A walking toy swings each leg by a crank at the end of a common shaft. Distances are x outward from the toy's middle; y and z are measured from the shaft's axis.

The shaft is a 3.5 mm steel hexagon that ends at x 34.7. On it, a gear's outer face lies at 16.7. That face has one notch on its +z side, 1.8 wide, 1.5 deep and open to 3.3 from the axis, which sets the crank's angle. Between, the crank passes the trunk's wall through a seat 7.6 across, which it must not touch in normal running.

The thigh's inner face lies at x 37. It has a slot 4.1 wide, and a link moves across behind it from x 41.4. The driving point must lie 4 mm from the axis, toward -y.

In use up to 38 N acts on it; when a child forces the leg, about 136 N. Make 200,000 a year, greased, for indoor use.

The slot rubs on the driving pin at every step, so the crank is acetal, moulded in one piece.

A 3.9 mm pin runs in the 4.1 mm slot and ends at x 41, short of the link. The forced load of 136 N acts about 2.4 mm from its root: 326 N mm over 5.8 mm3 is 56 MPa. Acetal yields near 65, so it holds with little to spare.

The disc behind the pin is 13 mm across and 1.9 thick, and leaves 0.4 mm before the thigh. From it a sleeve runs inward to the gear. It narrows from 6.8 to 6.4 mm, which gives draft and still clears the seat by about 0.4 mm all round.

Only the outer 8 mm of the shaft is gripped, by a hexagon bore 0.09 mm undersize. Further in the bore is relieved, so the press stays short. A key, 1.6 wide and 1.3 long, enters the gear's notch, so the crank seats at one angle only.

CAD program (CadQuery, mm):

```python
"""Crank."""

import math
import cadquery as cq


def tan(degrees):
    return math.tan(math.radians(degrees))


RIB_DRAFT = 0.6
GRIP = 0.09
HEXAGON = 3.5
CRANK_THROW = 4
JOURNAL_D = 6.4
GEAR_X = (13.1, 16.7)
KEY_HALF = 0.8
KEY_LENGTH = 1.3
CRANK_PIN_D, CRANK_X = 3.9, (34.7, 36.6, 41)


def shaft_key(start, end, top):
    """A key that stands over one flat of the crankshaft."""
    foot = HEXAGON / 2 - 1
    return cq.Workplane("XY", origin=(start, 0, foot)).box(
        end - start, 2 * KEY_HALF, top - foot, centered=(False, True, False)
    )


def shaft_seat():
    across = HEXAGON - GRIP
    return cq.Workplane("YZ").polygon(6, 2 * across / math.sqrt(3)).extrude(CRANK_X[1])


inner, outer, tip = CRANK_X
key = GEAR_X[1] - KEY_LENGTH
web_r = CRANK_THROW + 2.5
bore_r = HEXAGON / 2 + 0.3
bore_end = inner - 8
mouth_r = HEXAGON / 2 - 0.15 + 0.3

# journal and web
crank = (
    cq.Workplane("XY")
    .polyline([
        (GEAR_X[1], 0),
        (GEAR_X[1], JOURNAL_D / 2),
        (inner, JOURNAL_D / 2 + (inner - GEAR_X[1]) * tan(RIB_DRAFT)),
        (inner, web_r),
        (outer, web_r - (outer - inner) * tan(RIB_DRAFT)),
        (outer, 0),
    ])
    .close()
    .revolve(360, (0, 0, 0), (1, 0, 0))
)

# crank pin
pin = (
    cq.Workplane("YZ", origin=(outer, -CRANK_THROW, 0))
    .circle(CRANK_PIN_D / 2)
    .extrude(tip - outer, taper=RIB_DRAFT)
)

# cored hole and the lead-in of the shaft seat
bore = (
    cq.Workplane("XY")
    .polyline([
        (key, 0),
        (key, bore_r + (bore_end - key) * tan(RIB_DRAFT)),
        (bore_end, bore_r),
        (bore_end, mouth_r),
        (bore_end + 0.5, mouth_r - 0.5),
        (bore_end + 0.5, 0),
    ])
    .close()
    .revolve(360, (0, 0, 0), (1, 0, 0))
)

result = (
    crank
    .union(pin)
    .union(shaft_key(key, GEAR_X[1], JOURNAL_D / 2 - 0.15))
    .cut(bore)
    .cut(shaft_seat())
)
```
